The free end of a ball screw needs a radial bearing seat that lets the screw grow, and the carriage needs a hard stop there. Datum: screw axis; x from the carriage-side face, away from the carriage.
- Bearing 10 × 26 × 8 on the screw's end, centred 7.5 mm behind that face. Screw and frame change length by up to 0.2 mm against each other.
- Seats on the frame at height −9, y 31.5 to 48 each side, with one M5 thread at y ±39, x 7.5. A shoulder 1.5 high stands at y 29 to 31.5. Between the shoulders a trough is open down to −26.
- Two buffers at y ±11, height −18.5, each on an M3 between two 3 mm pegs 13 apart. A pair strikes with up to 6.6 kN.
- A stout end plate stands 19 mm behind the front face.
- 1,000 a year.
- A cover passes at height 33.

Two M5 alone should not hold 6.6 kN in shear, and the end plate is close by. So the blow goes past them: a tongue hangs into the trough behind the buffers, and a heel 4 mm long carries the force on to the plate. The heel is about 50 × 10 mm, so the pressure is near 13 MPa.

The bore is 26 H7, straight through 15 mm. The 8 mm bearing has 3.5 mm on each side to slide in, far more than the 0.2 mm it needs.

There are no dowels. The bearing centres the support, which is then pushed against the end plate and screwed down. Arches over the frame's shoulders leave 0.5 mm of play for that.

It is milled from 6061-T6, with bore and feet in one set-up so that the bearing sits at the screw's height.

The model, in CadQuery:

```python
"""Floating support. x = 0 is the carriage-side face; z = 0 is the frame's underside, 33 below the screw's axis."""

import math
import cadquery as cq

LENGTH, WIDTH = 408, 120
PLATE = 12                              # thickness of the end plate
AXIS_Z = 33                             # ball screw above the underside
RAIL_Y, SEAT_Z = 39, 24                 # rail centre lines, rail seats
EDGE, LEAD_IN, BURR = 0.4, 0.5, 0.2     # chamfers: edges, mouths of fits and threads, mouths of counterbores
POINT = 118                             # drill point
PITCH = {3: 0.5, 4: 0.7, 5: 0.8, 6: 1.0}
CLEARANCE = {3: 3.4, 4: 4.5, 5: 5.5}
COUNTERBORE = {4: 8, 5: 9.5}
RAIL_W = 15
SHOULDER_Y, SHOULDER_H = RAIL_Y - RAIL_W / 2, 1.5
FLOAT_X, FLOAT_T = 377, 15
EAR_Y, EAR_Z, EAR_SINK = 46, 45, 6
TONGUE_Y = 25
FLOAT_ZS = (9, 52)
HEEL, HEEL_Z = LENGTH - PLATE - FLOAT_X - FLOAT_T, 19               # the floating support's tongue bears on the end plate, behind the buffers
ARCH_Z = SEAT_Z + SHOULDER_H            # centre of the arch over each rail shoulder, which is wide enough for a 6 mm cutter
SUPPORT_PLAY = 0.5                      # to each shoulder
HEAD_Y, HEAD_R = 33.5, 3.25
FLOAT_BEARING = (10, 26, 8)
PEG_PITCH = 13
PEG_HOLE, PEG_HOLE_DEPTH = 3.2, 3
BUFFER_TAP = (3, 7.5, 9.5)              # diameter, depth of the thread, and of the drill's full diameter
FLOAT_BUFFER = (11, 14.5)               # under the screw


def both_sides(points):
    return [(s * y, z) for s in (-1, 1) for y, z in points]


def point_length(d):
    return d / 2 / math.tan(math.radians(POINT / 2))


def turned(profile):
    """A cutter that hangs from the origin, with this profile (radius, depth)."""
    points = [(0, 0)] + [(r, -depth) for r, depth in profile]
    return cq.Workplane("XZ").polyline(points).close().revolve(360, (0, 0), (0, 1)).val()


def drilled(d, depth, lead_in):
    return turned([
        (d / 2 + lead_in, 0), (d / 2, lead_in),
        (d / 2, depth), (0, depth + point_length(d)),
    ])


def tapped(d, thread, drill):
    core = d - PITCH[d]
    return turned([
        (d / 2 + LEAD_IN, 0), (d / 2, LEAD_IN), (d / 2, thread),
        (core / 2, thread), (core / 2, drill), (0, drill + point_length(core)),
    ])


def support_blank(foot, top, length):
    """The support stands on the frame's seats, which also carry the guide rails, and arches over their shoulders."""
    flank = SHOULDER_Y + SUPPORT_PLAY
    arch_y, arch_top = (TONGUE_Y + flank) / 2, ARCH_Z + (flank - TONGUE_Y) / 2
    return (
        cq.Workplane("YZ")
        .moveTo(-TONGUE_Y, foot)
        .lineTo(TONGUE_Y, foot)
        .lineTo(TONGUE_Y, ARCH_Z)
        .threePointArc((arch_y, arch_top), (flank, ARCH_Z))
        .lineTo(flank, SEAT_Z)
        .lineTo(EAR_Y, SEAT_Z)
        .lineTo(EAR_Y, EAR_Z)
        .lineTo(HEAD_Y, EAR_Z)
        .lineTo(HEAD_Y, top)
        .lineTo(-HEAD_Y, top)
        .lineTo(-HEAD_Y, EAR_Z)
        .lineTo(-EAR_Y, EAR_Z)
        .lineTo(-EAR_Y, SEAT_Z)
        .lineTo(-flank, SEAT_Z)
        .lineTo(-flank, ARCH_Z)
        .threePointArc((-arch_y, arch_top), (-TONGUE_Y, ARCH_Z))
        .close()
        .extrude(length)
        .edges("|X and <Z").fillet(1.5)
        .edges("|X and >Z").fillet(HEAD_R)
        .edges("|X and (<Y or >Y)").fillet(0.5)
    )


def peg_holes(buffer):
    return [(y + s * PEG_PITCH / 2, z) for y, z in both_sides([buffer]) for s in (-1, 1)]


FLOAT_SCREWS = [(FLOAT_T / 2, s * RAIL_Y) for s in (-1, 1)]

front = cq.Workplane(cq.Plane(origin=(0, 0, 0), xDir=(0, -1, 0), normal=(-1, 0, 0)))
ears = cq.Workplane("XY", origin=(0, 0, EAR_Z))
thread = tapped(*BUFFER_TAP)
peg_hole = drilled(PEG_HOLE, PEG_HOLE_DEPTH, EDGE)

support = support_blank(*FLOAT_ZS, FLOAT_T + HEEL)
support = support.cut(
    cq.Workplane("XY", origin=(FLOAT_T, 0, HEEL_Z))
    .box(HEEL, WIDTH, FLOAT_ZS[1], centered=(False, True, False))
)
support = (
    support.copyWorkplane(front)
    .pushPoints([(0, AXIS_Z)])
    .cskHole(FLOAT_BEARING[1], FLOAT_BEARING[1] + 2 * LEAD_IN, 90, FLOAT_T)     # H7 for a 6000, which is free to slide
    .pushPoints(both_sides([FLOAT_BUFFER]))
    .cutEach(lambda loc: thread.moved(loc), True)
    .pushPoints(peg_holes(FLOAT_BUFFER))
    .cutEach(lambda loc: peg_hole.moved(loc), True)
)
support = (
    support.copyWorkplane(ears)
    .pushPoints(FLOAT_SCREWS)
    .cskHole(COUNTERBORE[5], COUNTERBORE[5] + 2 * BURR, 90, EAR_SINK)
    .pushPoints(FLOAT_SCREWS)
    .hole(CLEARANCE[5], EAR_Z - SEAT_Z)
)

result = support
```
